- Holds eight lines where they leave the hollow base joint of an industrial robot arm, so that they twist only below this point.
- Seat: a Ø90 H7 bore in the turning part. Its floor is a steel tube's end, Ø80 inside; a screwed flat ring with a Ø80 hole shuts it 18 mm above the floor. The ring has a 28 mm gap at one side, to let each cable in.
- Lines: two of Ø17, four of Ø8 (two cables, two air lines) and two bundles, one of four power cables (Ø17 and three of Ø10) and one of five signal cables (Ø9, Ø8 and three of Ø7).
- On the same axis below, all of them pass a round mouth of Ø75 and should run straight up from it.
- The joint turns ±170°. The lines below have slack, but they tug and twist; above, they lie still.
- The cables already carry their plugs when they are fitted.
- Gear grease, weld dust and some splashed water are about.
- 300 a year.

The grip must come from squeezing, since the lines can't be clamped one by one in a Ø90 bore. NBR is elastic and stands grease. A simple press mould suits 300 a year and forms all eight holes at once.

The plug is Ø90.8 × 20. Its rim is 0.8 too large for the bore, and each hole is 0.8 smaller than its line or bundle. The ring presses only the outer 5 mm, from 20 to 18, which holds the plug and pushes some rubber inward. All lines run inside the ring's Ø80, where the rubber can bulge, so it is mainly the tight rim and holes that close it round them.

The holes for the two bundles are sized by the circle round their cables. The power cables need one of Ø29.2 (17 and 10 side by side already make 27), and the signal cables one of about Ø20.6, so the holes are 28.4 and 19.8. Holes for bundles of Ø26 and Ø18 would be 3.2 and 2.6 smaller, too small for the cables. The bundles reach 36.7 and 36.4 from the axis, and 7 mm of rubber stays beside them.

The large lines sit round the outside, with the small ones between them. The outermost line reaches 36.8 from the axis, inside the 37.5 of the mouth below, so all can rise straight. At least about 5 mm of rubber stays between holes.

Both rims have a 0.8 chamfer to start the plug in its bore. After moulding, a knife slits each hole to the rim, so that a cable goes in from the side with its plug on.

The model, in CadQuery:

```python
"""J1 grommet. Squeezed between the tube's end and its ring, it grips each cable, so that they twist only below it and draw on the loop in the base."""

import cadquery as cq

LEAD = 0.8  # lead-in chamfer

J1_TUBE_D = 90
J1_LANES = ((-28, 3, 17), (-16, 26, 8), (4, 28, 17), (-14, 14, 8), (22, -2, 29.2), (2, -26, 20.6), (-8, 0, 8), (-16, -16, 8))  # x, y and diameter; a bundle's is the circle round its cables
GROMMET_T = 20
GROMMET_PRESS = 0.8

outer = J1_TUBE_D + GROMMET_PRESS
lanes = J1_LANES
length = GROMMET_T

# Each hole is slit to the rim with a knife, to take a cable with its plug on
plug = cq.Workplane("XY").circle(outer / 2).extrude(length).edges("%CIRCLE").chamfer(LEAD)
for x, y, d in lanes:
    plug = plug.faces(">Z").workplane(origin=(0, 0, length)).pushPoints([(x, y)]).hole(d - GROMMET_PRESS)

result = plug
```
